- The handle by which an operator pushes and pulls a vacuum shutter, once or twice a run. It also stops the inward stroke.
- Datum: the shoulder at the outer end of the shutter's rod. The rod is 8 mm thick, and beyond the shoulder an M6 stud sticks out 14 mm, its first 2 mm without thread.
- Pushed in, the knob lands on the flat end of a housing, 34 mm across, with an 8.2 mm hole for the rod.
- Loads: 50 N by hand. Air pressure on the rod's bellows adds about 24 N inward.
- Gloved hands; room air, but the chamber beside it is baked at 150 °C.
- Ten a year.

Gloved fingers need something to close on, and a plain cylinder 22 mm across and 44 mm long gives it. Both rims have 2 mm chamfers, so no edge cuts the glove.

The inner face is the stop. It is flat and 18 mm across inside its chamfer, so all of it lands on the housing round the 8.2 mm hole. Hand and air together press with 74 N on 202 mm², under 0.4 MPa, which is easy on both faces.

The M6 thread is 16 mm deep for a 14 mm stud. The knob therefore tightens on the rod's shoulder before the stud reaches the bottom. About 12 mm of thread engages, twice its diameter, which suits a soft metal.

Aluminium is light on the end of a long rod and quick to turn from bar. It also stands the heat of the bake, in which an ABS knob could soften. It is painted black.

CAD program (FreeCAD, mm):

```python
"""Main shutter knob."""

import FreeCAD as App
import Part
from FreeCAD import Vector
from math import copysign

TAP_RUN_OUT = 2.5
MAIN_KNOB = 44
PITCH = {3: 0.5, 4: 0.7, 5: 0.8, 6: 1, 8: 1.25, 10: 1.5, 12: 1.75, 16: 2}


def core(d):
    """The drill for a tapped hole."""
    steps = 10 if d <= 13 else 4
    return round(steps * (d - PITCH[d])) / steps


def turn(points):
    """Feature: a half section of (radius, z), revolved about z."""
    section = [Vector(r, 0, z) for r, z in points]
    face = Part.Face(Part.makePolygon(section + section[:1]))
    return face.revolve(Vector(0, 0, 0), Vector(0, 0, 1), 360)


def boss(d, z0, z1):
    """Feature: a cylinder from z0 to z1."""
    return Part.makeCylinder(d / 2, abs(z1 - z0), Vector(0, 0, min(z0, z1)))


def blind_thread(d, mouth, end):
    """Feature: a tapped hole, whose core runs on under the thread."""
    run_out = copysign(TAP_RUN_OUT * PITCH[d], end - mouth)
    return boss(d, mouth, end).fuse(boss(core(d), mouth, end + run_out))


def rim(d, z0, z1, edge):
    """Section points of a turned rim with both edges chamfered, from z0 up to z1."""
    return [(d / 2 - edge, z0), (d / 2, z0 + edge), (d / 2, z1 - edge), (d / 2 - edge, z1)]


MAIN_STUD = 14


def make_main_shutter_knob():
    knob = turn([(0, 0), *rim(22, 0, MAIN_KNOB, 2), (0, MAIN_KNOB)])
    return knob.cut(blind_thread(6, 0, MAIN_STUD + 2)).removeSplitter()


result = make_main_shutter_knob()
Part.show(result)
```
